The landing gear of a 3.5 inch quadcopter has two upright arches, 2 mm thick. Each needs a joint to the flat underside of the body, and this part makes it. Datum: the body's underside, at the arch's middle.
- Two countersunk M2 screws, 6 mm long, come down through the 1.5 mm body plate, 15 mm apart.
- Two M2 screws, also 6 mm long, come through the arch horizontally, 7 mm apart and 4 mm below the plate.
- Along the body there are 7 mm from the arch's face to a cooling window that must stay open.
- In a hard landing the rear arch pulls down with 159 N.
- 300 a year, at the lowest cost that holds. The arches are taken off on site.

Two screws down, two across, all into one small block: a length of square bar does it. I take quarter-inch (6.35 mm) 6061-T6, which keeps the window open, and saw it to 20 mm. The bar's own faces are the seats, so only drilling and tapping in a jig remain.

All four holes go right through, which makes tapping easy. The vertical and horizontal ones lie 4 mm apart, so 2 mm of metal stays between them. The ends keep 1.5 mm beyond the outer holes.

The arch pulls beside the block and tries to roll it about its far upper edge. The two plate screws, 3.2 mm from that edge, then carry 159 x 7.35 / 3.175 = 368 N together. That is 184 N each, or about 90 MPa in an M2 thread, which has 4.5 mm of aluminium to hold in.

CAD program (CadQuery, mm):

```python
"""Skid saddle. Under the lower plate, z = 0 there; a bow is screwed to its side."""

import cadquery as cq

M2 = 2
BOW_SCREW_X, BOW_SCREW_DROP = 3.5, 4
SADDLE_L, SADDLE_BAR, SADDLE_SCREW_X = 20, 6.35, 7.5  # quarter inch square bar

bow_holes = (
    cq.Workplane("XZ")
    .pushPoints([(side * BOW_SCREW_X, -BOW_SCREW_DROP) for side in (1, -1)])
    .circle(M2 / 2)
    .extrude(SADDLE_BAR, both=True)
)

saddle = (
    cq.Workplane("XY")
    .rect(SADDLE_L, SADDLE_BAR)
    .extrude(-SADDLE_BAR)
    .faces(">Z")
    .workplane(origin=(0, 0, 0))
    .pushPoints([(-SADDLE_SCREW_X, 0), (SADDLE_SCREW_X, 0)])
    .hole(M2)
    .cut(bow_holes)
)

result = saddle
```
